Inside a robot's forearm, this shaft takes the wrist's bending drive from a gear at the elbow to a mitre gear at the wrist: 2 N m at peak, 3,000 rpm. Distances run forward from the elbow's axis. The driving wheel offers a slot 6.08 × 10.1 mm from 61 to 85, then a 10.05 mm bore to 95. Needle bearings of 10 mm bore, without inner rings, stand at 101 to 111 and 545 to 559, with a lip seal just ahead of the first. A ball bearing 10 × 26 × 8 at 681 to 689 must locate the shaft. The mitre gear, bore 10, has its apex at 707 and a 3 mm cross pin at 692.5. The aluminium forearm grows more than the steel as it warms. 1,500 a year.

The needles run straight on the shaft, so it has to be hard and ground. I saw it from 10 mm ground shafting, 628 mm long, and machine only the ends.

Speed settles the diameter more than torque does. Over the 446 mm between the two needle bearings it whirls at about 6,100 rpm, twice its top speed. At 2 N m the shear is only 10 MPa in the full section and about 31 MPa in the flats.

The front end is fixed: a circlip in a 9.6 mm groove sits behind the ball bearing, and the mitre gear is pinned through a 3 mm hole. The rear end must float as the forearm grows. It has two flats 6 mm apart and 15 long, which slide in the wheel's slot with 0.08 mm of room. The front end tapers to 9.1 mm. At the rear, which goes in first through needles and seal, a taper at the tip alone isn't enough: the flats would end at 87 in square shoulders that stand out to the full 10 mm, and their sharp edges can cut the seal's lip as they follow through it. So the rear end is turned to 8.5 mm as far as 87, the usual lead-in for a lip on a 10 mm shaft, and a 1.5 mm taper behind the flats brings it up to 10 mm. All edges there are broken and polished. That leaves 6.5 mm of full shaft in the wheel's bore.

The model, in CadQuery:

```python
"""Inner shaft."""

import cadquery as cq

FOREARM = 795

CROSS_SHAFT = (-88, 0)
MITRE_BACK = 18  # a mitre gear's mounting distance
FORK_SHOULDER = CROSS_SHAFT[0] - MITRE_BACK
SMALL_SHAFT = 10
TANG, TANG_SPAN = 6, (72, 87)  # the inner shaft's end slides in the axis 5 wheel on two flats
TANG_ROUND = 8.5  # the diameter round the flats, which takes their shoulders through the seal's lip; all edges there are broken and polished
MITRE_PIN = 14.5

INNER_END, INNER_CLIP, SHAFT_LEAD = FOREARM + CROSS_SHAFT[0] - 7, FOREARM + FORK_SHOULDER - 8, 0.45

# (diameter, height)
profile = [
    (0, TANG_SPAN[0]),
    (TANG_ROUND, TANG_SPAN[0]),
    (TANG_ROUND, TANG_SPAN[1]),
    (SMALL_SHAFT, TANG_SPAN[1] + 1.5),
    (SMALL_SHAFT, INNER_CLIP - 1.1),
    (9.6, INNER_CLIP - 1.1),
    (9.6, INNER_CLIP),
    (SMALL_SHAFT, INNER_CLIP),
    (SMALL_SHAFT, INNER_END - 1),
    (SMALL_SHAFT - 2 * SHAFT_LEAD, INNER_END),
    (0, INNER_END),
]
shaft = (
    cq.Workplane("XZ")
    .polyline([(d / 2, z) for d, z in profile])
    .close()
    .revolve(360, (0, 0, 0), (0, 1, 0))
)

cross_hole = (
    cq.Workplane("XZ", origin=(0, 0, FOREARM + CROSS_SHAFT[0] - MITRE_PIN))
    .circle(3 / 2)
    .extrude(SMALL_SHAFT, both=True)
)

flats = (
    cq.Workplane("XY", origin=(0, 0, TANG_SPAN[0] - 7))
    .rarray(TANG + SMALL_SHAFT, 1, 2, 1)
    .rect(SMALL_SHAFT, 2 * SMALL_SHAFT)
    .extrude(TANG_SPAN[1] - TANG_SPAN[0] + 7)
)

result = shaft.cut(cross_hole).cut(flats)
```
